A motor's rotor needs metal at both ends of its core that can be drilled away for balancing, and something to keep the core in place along the shaft.

- Shaft seat: 30.07 mm across. At the front there are exactly 6 mm between a 36 mm shaft shoulder and the core; at the rear, 10 mm of seat beyond the core.
- Core: 63 mm across, keyed to the shaft. Surface magnets lie on it, 3 mm thick, nearly flush with its ends. They are placed after this part and must go on freely.
- It must not lead the magnets' flux round their ends.
- 6,000 rpm, up to 140 °C, no slipping along the shaft.
- Two per rotor, 4,000 a year.

Steel would carry flux past the magnets' ends, so the ring is aluminium, 6061-T6, which also drills easily. It is turned from tube and parted off, then faced on the side that bears on the core.

The bore is 30 mm, a press fit of 0.07 mm. Aluminium grows away from the steel shaft by about 11 × 10⁻⁶ × 30 × 120 = 0.04 mm at 140 °C, so 0.03 mm of grip is left when hot. Cold, the bore's hoop stress is at most 0.07 / 30 × 70,000 = 163 MPa, below this alloy's yield.

Thickness is 6 mm, which fills the gap between shaft shoulder and core at the front; the same ring fits the longer seat at the rear. At 62 mm across it stays below the magnets' inner face, yet leaves 16 mm of radial width to drill. Half-millimetre chamfers on both ends of the bore start it straight on the press.

The part in build123d (millimetres):

```python
"""Balance ring."""

from build123d import *

LEAD_IN = 0.5
CORE_BORE = 30
RING_D, RING_T = 62, 6  # drilled to balance; they stay under the magnets


def section(*points):
    """A half section of (diameter, z) corners, to be revolved about Z."""
    with BuildSketch(Plane.XZ) as sketch:
        Polygon(*[(d / 2, z) for d, z in points], align=None)
    return sketch.sketch


RING_SECTION = [(CORE_BORE + 2 * LEAD_IN, 0), (RING_D, 0), (RING_D, RING_T - LEAD_IN), (RING_D - 2 * LEAD_IN, RING_T), (CORE_BORE + 2 * LEAD_IN, RING_T), (CORE_BORE, RING_T - LEAD_IN), (CORE_BORE, LEAD_IN)]

with BuildPart() as ring:
    revolve(section(*RING_SECTION), Axis.Z)

result = ring.part
```
